Guests brush past the steel dish pan of a serving robot, and this piece covers the bare rim on its left side, from the front corner back to the robot's hand. Measured from that corner, the hand begins 142 mm back. The rim is 0.76 mm sheet, turned down 4 mm at its edge. A bought sensing edge covers the front rim and is cut at 45 degrees at the corner; it stands 4 mm out from the rim, 2 mm above its top and 8 mm below it, and the two should meet as one line. Under the front corner sits a sensor housing, 36 mm square, held up against the rim by two M3 screws through it. Its outer 4.3 mm, measured from the rim's edge, are stepped down, and the step lies against the underside of the edge covers. The pan is washed with hot water and detergent. The housing is unscrewed for that, and the piece must then pull off without tools. It carries no load beyond a knock. One per robot, 150 a year.

A constant section along a straight rim is a job for extruded rubber, cut to length. EPDM stands hot water and detergent, and gives when someone brushes it.

The outside copies the front edge, 8 mm wide and 10 mm high, so the two line up. The groove takes the rim's 4 mm edge, and the section reaches 4 mm in over and under it. That leaves 0.3 mm between the lower lip and the sensor housing behind it.

The piece itself may need no tool, so the section holds itself. The upper lip slopes 0.3 mm into the groove and pinches the sheet. A barb 0.7 mm high starts 0.9 mm in from the groove's floor, just behind the 0.76 mm turned-down edge, and catches there. The sensor housing keeps the lower lip from bending down along the front 36 mm, so its two screws come out first, with a 2 mm hex key. Once the housing is off, a firm pull bends the barb free.

The front end is mitred at 45 degrees. The length is 136 mm along the rim, which leaves 6 mm to the hand.

The part in CadQuery (millimetres):

```python
"""Left trim."""

import cadquery as cq

PAN_LIP = 4
TRIM_W, TRIM_GRIP, TRIM_UP, TRIM_DOWN, TRIM_SIDE_L = 8, 4, 2, 8, 136
TRIM_PINCH, TRIM_BARB = 0.3, (0.9, 0.7)  # its lips pinch the rim, and a barb catches behind the turned-down edge
TRIM_OUT = TRIM_W - TRIM_GRIP
TRIM_SECTION = [
    (-TRIM_OUT, -TRIM_DOWN), (TRIM_GRIP, -TRIM_DOWN), (TRIM_GRIP, -PAN_LIP - TRIM_PINCH), (TRIM_BARB[0], TRIM_BARB[1] - PAN_LIP), (TRIM_BARB[0], -PAN_LIP), (0, -PAN_LIP),
    (0, 0), (TRIM_GRIP, -TRIM_PINCH), (TRIM_GRIP, TRIM_UP - 1), (TRIM_GRIP - 1, TRIM_UP), (1 - TRIM_OUT, TRIM_UP), (-TRIM_OUT, TRIM_UP - 1),
]
x0 = 0
x1 = TRIM_SIDE_L

strip = (
    cq.Workplane("YZ")
    .workplane(offset=x0 - TRIM_W)
    .polyline(TRIM_SECTION)
    .close()
    .extrude(x1 - x0 + TRIM_W)
)
mitre = (
    cq.Workplane("XY", origin=(x0, 0, 0))
    .polyline([(-2 * TRIM_W, -2 * TRIM_W), (2 * TRIM_W, 2 * TRIM_W), (-2 * TRIM_W, 2 * TRIM_W)])
    .close()
    .extrude(2 * TRIM_DOWN, both=True)
)

result = strip.cut(mitre)
```
